- Pushes rivets out of bicycle chain, and back in, at the end of a hand-turned screw. It wears, so a home user must be able to change it with a common spanner.
- Datum: the screw's end face, flat to 6.8 mm across. The screw is tapped M4: mouth 4.3 mm across and 1.5 deep, thread to 7.5, drilled to 9.5.
- Rivets are 3.65 mm across and up to 9 mm long, and must go right out. The pin follows them through the plates into a 4.3 mm slot.
- At full travel the tool ends 13.5 mm ahead of the datum, and the pin may not stick out.
- Thrust 5 kN; about 13.5 kN if it jams against the tool.
- 100,000 a year, plus spares.

Wear and high pressure call for bearing steel, 100Cr6 at 56 HRC. The working end is 3.3 mm across, 0.35 mm less than the rivet, so it passes the plate holes. At 5 kN the shank carries 585 MPa and the chamfered end face 757 MPa. At 13.5 kN that face reaches about 2040 MPa, so a jam may blunt its edge.

The pin stands out 12.7 mm, inside the 13.5 mm limit. Of this, 2 mm is the collar, which leaves 10.7 mm to drive a 9 mm rivet clear. 

The collar is a 5.5 mm hexagon, the size of an M3 nut, so the spanner is common. It bears on the screw's end face at about 430 MPa, so the M4 stud only holds the pin in place. A 0.5 mm radius joins pin to collar.

Heading, trimming and thread rolling make the blank; the working end is centreless ground after hardening.

The part in CadQuery (millimetres):

```python
"""Push pin."""

import math

import cadquery as cq

PIN_D, PIN_OUT, PIN_CHAMFER, PIN_ROOT_R = 3.3, 12.7, 0.2, 0.5
HEX_AF, HEX_L = 5.5, 2  # a spanner changes the pin by these flats
STUD_D, STUD_PITCH, STUD_L, STUD_NECK_L, STUD_CHAMFER = 4, 0.7, 6, 1.1, 0.4  # M4
STUD_NECK_D = STUD_D - 0.65 * STUD_PITCH

r, stud_r, neck_r = PIN_D / 2, STUD_D / 2, STUD_NECK_D / 2
pin = (
    cq.Workplane("XZ")
    .moveTo(0, -PIN_OUT)
    .lineTo(r - PIN_CHAMFER, -PIN_OUT)
    .lineTo(r, PIN_CHAMFER - PIN_OUT)
    .lineTo(r, -HEX_L - PIN_ROOT_R)
    .tangentArcPoint((r + PIN_ROOT_R, -HEX_L), relative=False)
    .lineTo(r + 2 * PIN_ROOT_R, -HEX_L)
    .lineTo(neck_r, 0)
    .lineTo(neck_r, STUD_NECK_L)
    .lineTo(stud_r, STUD_NECK_L)
    .lineTo(stud_r, STUD_L - STUD_CHAMFER)
    .lineTo(stud_r - STUD_CHAMFER, STUD_L)
    .lineTo(0, STUD_L)
    .close()
    .revolve(360, (0, 0, 0), (0, 1, 0))
)
hexagon = cq.Workplane("XY").polygon(6, HEX_AF / math.cos(math.pi / 6)).extrude(-HEX_L)

result = pin.union(hexagon)
```
